- Carries the robot's type and electrical data on the outside of its cabinet.
- Seat: a flat, painted 3 mm steel wall. The free area is 300 mm wide and 75 mm high, just under the wall's top bend.
- Content: five lines of text, 5 mm high, to be read from standing height.
- The wall keeps out dust and wash water, so it mustn't be pierced.
- Conditions: cement dust, daily hosing, wiping with a cloth. No load.
- Quantity: 20 a year.

Since the wall mustn't be pierced, the plate is glued and has no holes.

It is a flat blank of 5052 aluminium, 260 × 55 × 1 mm. Five lines at a pitch of 10 mm take 50 mm of the height, and the width leaves 20 mm free on either side of the seat. Bare aluminium of this grade stands water without paint; wet cement etches it, so it relies on the daily hosing.

One millimetre is stiff enough to stay flat while it is handled and stuck on. The corners are rounded to 2 mm so that they don't catch a cloth or lift. Laser cutting gives outline and corners in one pass and needs no tool, which suits 20 pieces.

CAD program (FreeCAD, mm):

```python
"""Rating plate."""

import FreeCAD as App
import Part
from FreeCAD import Vector

width = 260
height = 55
thickness = 1
corner_radius = 2

plate = Part.makeBox(width, height, thickness, Vector(-width / 2, -height / 2, 0))
corners = [e for e in plate.Edges if e.BoundBox.ZLength > thickness / 2]
result = plate.makeFillet(corner_radius, corners)

Part.show(result)
```
